Three planet gears, on fixed centres 60.75 mm from the axis, must drive a vehicle's wheel from inside with up to 180 Nm. They have 57 teeth of module 1.5 and 20° and are 11 mm wide; the part that they drive sits in a 234 mm bore of the wheel's drum, in a space 13 mm long between a flat partition and a cover, and eight M5 screws on a 221 mm circle pass through all three. It runs in semi-fluid grease that must not leak out at the joints, and 240 are needed a year.

The planets' pitch radius is 42.75 mm, so the ring's is 60.75 + 42.75 = 103.5 mm. At module 1.5 that makes 138 teeth.

At 180 Nm the teeth carry 180 / 0.1035 = 1,740 N, or 580 N at each planet. That load is light enough to use 42CrMo4 quenched and tempered, without hardening after cutting, which could warp so thin a ring. It is turned from thick tube, and its teeth are cut on a gear shaper; a broach 211 mm across would not pay at 240 a year.

The width of 13 mm fills the space and leaves 1 mm beyond the planets at each end. Tooth spaces are cut 0.1 mm over their nominal width for backlash.

The outside is 233.8 mm, an easy fit in the drum. Eight 5.5 mm holes let the screws clamp it between partition and cover; they leave 2.4 mm to the tooth roots. Its flat faces are set in flange sealant to keep the grease in.

CAD program (FreeCAD, mm):

```python
"""Ring gear. The wheel's axis is z, counted outward from the vehicle's hull wall; the ring lies against the partition at z = 147 and the cover at z = 160."""

import math
from math import cos, radians, sin, tan

import FreeCAD as App
import Part
from FreeCAD import Vector

RIM_PCD = 221
RIM_SCREWS = 8
VALVE_ANGLE = 195
MODULE, SUN_TEETH, PLANET_TEETH, BACKLASH = 1.5, 24, 57, 0.1  # 5.75 : 1
RING_TEETH = SUN_TEETH + 2 * PLANET_TEETH
RING_Z = 147
RING_W = 13
RING_D = 234
RING_END = RING_Z + RING_W
RING = [(MODULE * (RING_TEETH - 2.2), RING_Z), (RING_D - 0.2, RING_Z, 0.4), (RING_D - 0.2, RING_END, 0.4), (MODULE * (RING_TEETH - 2.2), RING_END)]
CLEAR = {3: 3.4, 4: 4.5, 5: 5.5, 6: 6.6, 8: 9, 10: 11}


def polar(radius, angle):
    return Vector(radius * cos(radians(angle)), radius * sin(radians(angle)), 0)


def circle_of(pcd, count, start=0):
    return [polar(pcd / 2, start + k * 360 / count) for k in range(count)]


def tooth_side(teeth, radius, thinner, module, pressure):
    """Half the angle of an involute tooth at that radius."""
    involute = lambda a: tan(a) - a
    base = module * teeth / 2 * cos(radians(pressure))
    return math.degrees((math.pi * module / 2 - thinner) / (module * teeth) + involute(radians(pressure)) - involute(math.acos(min(1, base / radius))))


def gear(teeth, root, tip, thinner, module=MODULE, pressure=20):
    """The outline of a spur gear or a spline with a tooth on +x."""
    low, edges = max(root, module * teeth / 2 * cos(radians(pressure))), []
    flank = [(r, tooth_side(teeth, r, thinner, module, pressure)) for r in (low, (2 * low + tip) / 3, tip)]
    for k in range(teeth):
        middle, step = k * 360 / teeth, 360 / teeth
        rise, fall = [polar(r, middle - a) for r, a in flank], [polar(r, middle + a) for r, a in flank[::-1]]
        foot, next_foot = polar(root, middle + flank[0][1]), polar(root, middle + step - flank[0][1])
        edges += [Part.Arc(*rise).toShape(), Part.makeLine(rise[-1], fall[0]), Part.Arc(*fall).toShape()]
        if low > root:
            edges.append(Part.makeLine(fall[-1], foot))
        edges.append(Part.makeLine(foot, next_foot))
        if low > root:
            edges.append(Part.makeLine(next_foot, polar(low, middle + step - flank[0][1])))
    return Part.Face(Part.Wire(edges))


RIM_HOLES = circle_of(RIM_PCD, RIM_SCREWS, VALVE_ANGLE + 180 / RIM_SCREWS)


def ring_spaces():
    """What the gear shaper takes out of the ring gear."""
    pitch_r = MODULE * RING_TEETH / 2
    return gear(RING_TEETH, pitch_r - MODULE, pitch_r + 1.25 * MODULE, -BACKLASH)


base = Vector(0, 0, RING_Z)
ring = Part.makeCylinder(RING[1][0] / 2, RING_W, base)
ring = ring.makeChamfer(RING[1][2], [e for e in ring.Edges if isinstance(e.Curve, Part.Circle)])
ring = ring.cut(ring_spaces().translated(base).extrude(Vector(0, 0, RING_W)))
ring = ring.cut([Part.makeCylinder(CLEAR[5] / 2, RING_W, base + p) for p in RIM_HOLES])

result = ring
Part.show(result)
```
